Positions run outward from the hull's outer side face.

- Job: carry one wheel axle's bearings and shaft seal on the side of a field rover's hull.
- Hull wall: 40.3 mm hole, 2 mm longer at the rear wheels. Behind it, from -11.6 to -3.7, a metal plate with a 40 mm hole (40.3 at the rear) and four M5 threads on a 52 mm circle, at 45° to the horizontal.
- Two 6002 bearings (15 x 32 x 9) centred at -2.5 and +37.5, with a spacer between their outer rings.
- Seal 20 x 30 x 7 from +43 to +50, running on a 20 mm sleeve whose 30 mm collar begins at +52.5.
- A plastic guide ring, 69.4 mm bore and 3 mm web, is to be held against the hull.
- O-ring 64 x 2 available for the hull joint.
- Four M5 x 20 cap screws, through clearance holes in the hull wall, each with a bonded seal 5.7 x 9 x 1 under its head.
- A drum with an 88 mm inside turns around it from +14.
- Worst load: 1.6 kN at the wheel, +115.
- Mud and immersion, IP67. 800 a year.

The two bearings must line up and the joint must stay watertight, so I turn the part from 6061-T6. The 32.01 mm bore runs straight from the inner end to a shoulder at +42, and one pass cuts both seats. A circlip closes the inner end.

A 39.97 mm spigot locates in the metal plate at the front wheels; at the rear it has 0.3 mm of play. The 75 mm flange clamps the guide ring. Under it, a 1.5 mm step squeezes the 2 mm O-ring by a quarter. Four 5.5 mm holes take the screws. They lie inside the O-ring, so the bonded seals under the heads must keep the water out of them.

The nose is 38 mm outside, which leaves a 3 mm wall. The drop puts 1.6 x 117.5/40 = 4.7 kN on the outer bearing, 27.5 mm beyond the flange: 129 N m over 2,680 mm³ is 48 MPa. At the tip the bore narrows to 22 mm, 1 mm clear of the sleeve, and shields the seal from grit. The part is anodised with its fits masked.

CAD program (CadQuery, mm):

```python
"""Axle housing. z = 0 is its inner end, 11 mm inside the hull's outer side face, and z points outward.
HULL_Y and the S_ positions run from the rover's centre plane, 70 mm inside that face."""

import math
import cadquery as cq

CLEAR = {3: 3.4, 4: 4.5, 5: 5.5, 6: 6.6, 8: 9}  # clearance holes
LEAD_IN = 0.5
SEAT_OVER = 0.01
HULL_Y = 70
SPIGOT_D = 40
HOUSING_PCD = 52
HOUSING_SCREWS = [(HOUSING_PCD / 2 * math.cos(math.radians(a)), HOUSING_PCD / 2 * math.sin(math.radians(a))) for a in (45, 135, 225, 315)]
WHEEL_BEARING = (15, 32, 9)  # 6002
S_HOUSING, S_FLANGE, S_NOSE = 59, 80, 122
S_BEARINGS = (63, 103)
S_SEAL = 113
SEAL_W = 7
SEAL_OD = 30
S_SLEEVE = S_BEARINGS[1] + WHEEL_BEARING[2]
GUIDE_WEB = 3
O_RING_D = 64
O_RING_ROOM = 1.5
BORE_GROOVE_D, BORE_GROOVE_W = 33.7, 1.3  # DIN 472 32
HOUSING_OUTSIDE = [(SPIGOT_D - 0.03, S_HOUSING, HULL_Y), (O_RING_D, HULL_Y, HULL_Y + O_RING_ROOM), (69, HULL_Y + O_RING_ROOM, HULL_Y + GUIDE_WEB),
                   (75, HULL_Y + GUIDE_WEB, S_FLANGE), (38, S_FLANGE, S_NOSE)]
HOUSING_INSIDE = [(WHEEL_BEARING[1] + SEAT_OVER, S_HOUSING, S_SLEEVE), (SEAL_OD, S_SLEEVE, S_SEAL + SEAL_W), (22, S_SEAL + SEAL_W, S_NOSE)]


def contour(steps, inside=False, lead=LEAD_IN):
    """(r, z) along a stepped shaft or bore, from z = 0, with a lead-in on every edge that stands out."""
    way, points = -1 if inside else 1, []
    for k, (d, start, end) in enumerate(steps):
        r, start, end = d / 2, start - steps[0][1], end - steps[0][1]
        for z, other, along in ((start, k - 1, 1), (end, k + 1, -1)):
            drop = way * (r - steps[other][0] / 2) if 0 <= other < len(steps) else 3 * lead
            c = min(lead, round(drop / 3, 1), round((end - start) / 4, 1)) if drop > 0 else 0
            points += [(r - way * c, z), (r, z + along * c)][::along] if c else [(r, z)]
    return points


housing = (
    cq.Workplane("XZ")
    .polyline(contour(HOUSING_OUTSIDE) + contour(HOUSING_INSIDE, inside=True)[::-1])
    .close()
    .revolve(360, (0, 0, 0), (0, 1, 0))
)

groove = (
    cq.Workplane("XY")
    .workplane(offset=S_BEARINGS[0] - S_HOUSING)
    .circle(BORE_GROOVE_D / 2)
    .extrude(-BORE_GROOVE_W)
)
screw_holes = (
    cq.Workplane("XY")
    .pushPoints(HOUSING_SCREWS)
    .circle(CLEAR[5] / 2)
    .extrude(S_NOSE - S_HOUSING)
)

result = housing.cut(groove).cut(screw_holes)
```
